- The free end of a balance beam needs a smooth target for an air nozzle, an anchor for a spring, and stops.
- Datum: the beam's left end, the rear face of its web, and the nozzle's height.
- Beam: stainless, 8 mm high here, web 0.9 mm thick, with flanges toward the front. A 1.3 mm fixture hole is 8.5 to the right.
- Nozzle: points forward, 1.8 to the right, with a 1 mm land. It is adjustable and works at gaps below 0.1 mm.
- Spring: pulls to the right with up to 7 N, 5 in front. Its eye is 0.5 mm wire.
- A fixed post face lies 14.9 in front. The beam should touch it after 2 mm.
- A ledge 8 below and a tube 4.8 above may catch the beam if it is knocked.

One angle of 0.91 mm stainless does all three jobs, with a single bend. The short face lies behind the beam and is polished for the nozzle. The bend sits just past the beam's end, so its inside radius clears the web and the nozzle's land meets flat metal.

A 6 mm high tail runs 17 mm along the beam. Only the tail is spot-welded, which keeps heat away from the polished face. A 1.3 mm hole pins it to the beam in the fixture.

The leg reaches 12.9 mm forward and stops 2 mm from the post. Two 2 mm holes, 3.6 mm apart, take the spring's eye. The 7 N pull, 5 mm out, bends the leg with only about 22 MPa. The leg and face are 11.6 mm high, which leaves 0.8 mm to the ledge and about 0.4 mm to the tube.

The model, in build123d:

```python
"""Flapper. Faces the nozzle; its leg anchors the feedback spring, and its edges stop the beam forward, up and down. The origin is its inner corner, 0.91 to the left of the beam's end, on the web's rear face and at the nozzle's height"""

from build123d import *

AXIS_Z = 18  # height of the beam and nozzle above the product's underside
SHEET = 0.91
FORK_Y = 126.5
ANCHOR_Y, ANCHOR_PITCH, ANCHOR_HOLE = 136.4, 3.6, 2  # the spring's eye goes through two holes in the flapper's leg
BEAM_X = (-46, 109)
BEAM_Y = 140.5
FLAPPER_FACE = 7
FLAPPER_TAIL = (24, 6)
FLAPPER_Z = (10.8, 22.4)
BEAM_PLAY = 2
JIG_HOLE = 1.3
FLAPPER_JIG_X = -37.5
ANCHOR_X = BEAM_X[0] - SHEET
CUT = Mode.SUBTRACT


def outline(*corners):
    """A polygon from corners (x, y) or (x, y, radius)."""
    turn = sum(a[0] * b[1] - a[1] * b[0] for a, b in zip(corners, corners[1:] + corners[:1]))
    with BuildSketch() as sketch:
        Polygon(*[c[:2] for c in corners][::1 if turn > 0 else -1], align=None)
        for x, y, *radius in corners:
            if radius:
                fillet(sketch.vertices().sort_by_distance((x, y, 0))[0], radius[0])
    return sketch.sketch


def oblong(x0, x1, y0, y1, *radius):
    return outline((x0, y0, *radius), (x1, y0, *radius), (x1, y1, *radius), (x0, y1, *radius))


def ribbon(points, width, inner=None):
    """The section of a bent strip about its middle line; the inside radius is one thickness unless given."""
    inner, line = inner or width, [Vector(*p) for p in points]
    ways = [(b - a).normalized() for a, b in zip(line, line[1:])]
    sides = {1: [], -1: []}
    for point, before, after in zip(line, ways[:1] + ways, ways + ways[-1:]):
        mitre = Vector(0, 0, 1).cross(before + after) / (1 + before.dot(after)) * width / 2
        turn = before.cross(after).Z
        for side, corners in sides.items():
            corner = point + mitre * side
            corners.append((corner.X, corner.Y, inner + width * (turn * side < 0)) if abs(turn) > 1e-6 else (corner.X, corner.Y))
    return outline(*sides[-1], *sides[1][::-1])


def rearward(x, y, z=AXIS_Z):
    """A place whose z points to the rear."""
    return Location((x, y, z), (-90, 0, 0))


back = BEAM_Y + SHEET
with BuildPart() as flapper:
    angle = ribbon(((FLAPPER_FACE, SHEET / 2), (-SHEET / 2, SHEET / 2), (-SHEET / 2, FORK_Y + BEAM_PLAY - back)), SHEET)
    extrude(Plane.XY.offset(FLAPPER_Z[0] - AXIS_Z) * angle, FLAPPER_Z[1] - FLAPPER_Z[0])
    extrude(oblong(FLAPPER_FACE, FLAPPER_TAIL[0], 0, SHEET), FLAPPER_TAIL[1] / 2, both=True)
    with Locations(rearward(FLAPPER_JIG_X - ANCHOR_X, 0, 0)):
        Hole(JIG_HOLE / 2)
    with BuildSketch(Plane.YZ), Locations((ANCHOR_Y - back, 0)), GridLocations(0, ANCHOR_PITCH, 1, 2):
        Circle(ANCHOR_HOLE / 2)
    extrude(amount=-SHEET, mode=CUT)

result = flapper.part
```
